Three cameras look out through the curved plastic cover of an indoor robot. Each opening needs a trim ring that hides the cut edge and closes the gap round the camera's hood.

Datum: the flat seat sunk into the cover round each opening; outward is positive.

- Hole in the seat: 46 mm. The cover is 1 to 2.8 mm thick behind the seat.
- Recess round the seat: 52.4 mm across. The cover's skin stands 2 mm above the seat at the top, and runs out to almost nothing at the sides.
- Camera hood: 40.4 mm across, ending 0.3 mm behind the seat. It is fixed to the frame, not to the cover, and must not be touched.
- Fixing: glued to the seat.
- No load but wiping with disinfectant.
- Needed: 6,000 a year.

This is a flanged ring in black ABS, injection moulded, since 6,000 a year repay a small mould. Black keeps stray reflections away from the lens.

- **Flange:** 52 mm across, which leaves 0.2 mm all round in the recess. It is 2.2 mm thick, so it stands above the skin even at the top, where the recess is 2 deep. Both front edges are rounded by 1 mm for wiping. Its back lies on the seat over a width of 3 mm, and the glue there holds the ring, since the barrel is loose in its hole.
- **Barrel:** 45.8 mm in the 46 mm hole, which centres the ring. It reaches 4 mm back, past the cover's wall, and its end is tapered to find the hole.
- **Bore:** 41 mm, 0.3 clear of the hood all round. It widens to 41.6 at the front, so the core draws out that way.

The mould parts under the flange, where the line is hidden.

The part in OpenSCAD (millimetres):

```openscad
// Camera bezel.

$fn = 180;

BEZEL_D = 52;
BEZEL_HOLE = 46;
BEZEL_BORE = 41;

barrel = BEZEL_HOLE / 2 - 0.1;

function unit(v) = v / norm(v);
function xy(p) = [p[0], p[1]];

// Arc of radius r that rounds the outer corner p between a and b, counterclockwise.
function rounded(a, p, b, r, steps = 24) =
    let (
        u = unit(a - p),
        v = unit(b - p),
        half = acos(u * v) / 2,
        centre = p + unit(u + v) * r / sin(half),
        from = p + u * r / tan(half) - centre,
        start = atan2(from[1], from[0]),
        sweep = 180 - 2 * half
    )
    [for (i = [0 : steps])
        centre + r * [cos(start + sweep * i / steps), sin(start + sweep * i / steps)]];

// A closed counterclockwise outline; a third number rounds that corner.
module outline(points) {
    n = len(points);
    polygon([
        for (i = [0 : n - 1])
            let (p = points[i])
            each len(p) == 3
                ? rounded(xy(points[(i + n - 1) % n]), xy(p), xy(points[(i + 1) % n]), p[2])
                : [p]
    ]);
}

rotate_extrude()
    outline([
        [BEZEL_BORE / 2, -4],
        [barrel - 0.4, -4],
        [barrel, -3],
        [barrel, 0],
        [BEZEL_D / 2, 0],
        [BEZEL_D / 2 - 0.1, 2.2, 1],
        [BEZEL_BORE / 2 + 0.3, 2.2, 1]
    ]);
```
